Under a crop-spraying drone, four braces from the landing legs meet in the middle, and a radar hangs there. Two shells, one above and one below, join the braces. Preferably both are the same piece.

Positions are from the centre, in the braces' level plane:

- Four 16 mm tubes point outwards, 35.6 degrees either side of straight ahead and straight back. They start 20 mm out and have a cross hole for M4 at 36 mm.
- The radar has a flat round top of 103 mm with four M4 threads, on the same lines at 36 mm. It weighs 0.52 kg.
- Its plug and cable leave upwards through the middle.
- Each brace can pull or push with 220 N in a hard landing.
- Outdoors, wet, with farm chemicals.

Yearly need: 1,000 shells.

The brace pattern looks the same when turned over, so one moulding serves above and below and one tool makes all 1,000. Glass-filled nylon suits the wet and the chemicals.

Half-sleeves with a 3.2 mm wall hold each brace out to 60 mm from the centre. A 96 mm disc, 2.8 mm thick, ties them together so that brace pulls cancel within the shell.

Each shell ends 0.25 mm short of the middle plane, so the screws clamp the tubes before the shells touch.

Screw bosses and central boss end at one height, 12.2 mm from the braces' axes. The lower shell therefore sits flat on the radar. Four M4 screws pass through both shells and the braces into the radar's own threads, so joint and radar share them.

The centre is hollow, with an 18 mm hole in its roof for plug and cable. Coring it out also avoids a thick lump that would sink on cooling.

Two grooves in the central boss's end face, 4 mm wide and 1.5 mm deep, drain the lower shell. They run straight ahead and straight back from the 18 mm hole to the boss's rim, and leave 1.5 mm of the 3 mm roof. Without them, rain and spray that fall through the hole would stand about 5 mm deep round the radar's plug before they spilled into the braces. With them, the water runs out between the sleeves and over the radar's rim, and only what clings to the level top stays.

CAD program (CadQuery, mm):

```python
"""Radar hub."""

import math
import cadquery as cq

CLEAR = {3: 3.4, 4: 4.5, 5: 5.5, 6: 6.6}
FRAME_Z = 593
RAIL_H = 60
RAIL_FOOT = FRAME_Z - RAIL_H / 2
LEG_D = 25
BRACKET_FLOOR = 8
LEG_TOP, LEG_KNEE = cq.Vector(218, 179, RAIL_FOOT - BRACKET_FLOOR), cq.Vector(377, 260, LEG_D / 2)
LEG_WAY = (LEG_KNEE - LEG_TOP).normalized()
BRACE_Z = 170
BRACE_D = 16
HUB_BOLT = 36
BRACE_END = LEG_TOP + LEG_WAY * ((BRACE_Z - LEG_TOP.z) / LEG_WAY.z)
TEE_WALL, SPLIT = 3.2, 0.25
RADAR_D = 100
HUB_DRAIN = (4, 1.5)  # grooves that let water out between the lower shell and the radar: width, depth
CORNERS = [(1, 1), (-1, 1), (-1, -1), (1, -1)]
SPOKES = [math.atan2(s * BRACE_END.y, a * BRACE_END.x) for a, s in CORNERS]
TEE_SEAT = BRACE_D / 2 + TEE_WALL + 1


def cone(at, d, length, d_end):
    return cq.Workplane(obj=cq.Solid.makeCone(d / 2, d_end / 2, length, cq.Vector(*at), cq.Vector(0, 0, 1)))


def around(body, angle):
    """Turns a body that lies along x to its spoke."""
    return body.rotate((0, 0, 0), (0, 0, 1), math.degrees(angle))


def sleeve(d, start, end):
    """A moulded sleeve round a tube through the origin, with bevelled ends."""
    r = d / 2 + TEE_WALL
    return (
        cq.Workplane("XZ")
        .polyline([(start, 0), (end, 0), (end - r / 110, r - 1), (end - 1.5, r), (start + 1.5, r), (start + r / 30, r - 1)])
        .close()
        .revolve(360, (0, 0, 0), (1, 0, 0))
    )


def radar_hub_room():
    room = cone((0, 0, -1), 38, TEE_SEAT - 2, 34)
    tube = cq.Workplane("YZ", origin=(12, 0, 0)).circle(BRACE_D / 2).extrude(55)
    for spoke in SPOKES:
        room = room.union(around(tube, spoke))
    return room


def make_radar_hub():
    bolts = [(HUB_BOLT * math.cos(spoke), HUB_BOLT * math.sin(spoke)) for spoke in SPOKES]

    half = cone((0, 0, 0), RADAR_D - 4, SPLIT + 2.8, RADAR_D - 4.1)
    half = half.union(cone((0, 0, 0), 44, TEE_SEAT, 39))
    for spoke, (x, y) in zip(SPOKES, bolts):
        half = half.union(around(sleeve(BRACE_D, 13, 60), spoke))
        half = half.union(cone((x, y, 0), 12, TEE_SEAT, 10))

    upper = cq.Workplane("XY", origin=(0, 0, SPLIT)).rect(200, 200).extrude(50)
    half = half.intersect(upper).cut(radar_hub_room())

    (width, depth), top = HUB_DRAIN, TEE_SEAT
    groove = [(-width / 2, top - depth), (width / 2, top - depth), (width / 2 + 0.1, top + 1), (-width / 2 - 0.1, top + 1)]  # with draft
    half = half.cut(cq.Workplane("YZ").polyline(groove).close().extrude(22, both=True))

    half = half.cut(cq.Workplane("XY").pushPoints(bolts).circle(CLEAR[4] / 2).extrude(20))
    return half.cut(cq.Workplane("XY").circle(18 / 2).extrude(20))


result = make_radar_hub()
```
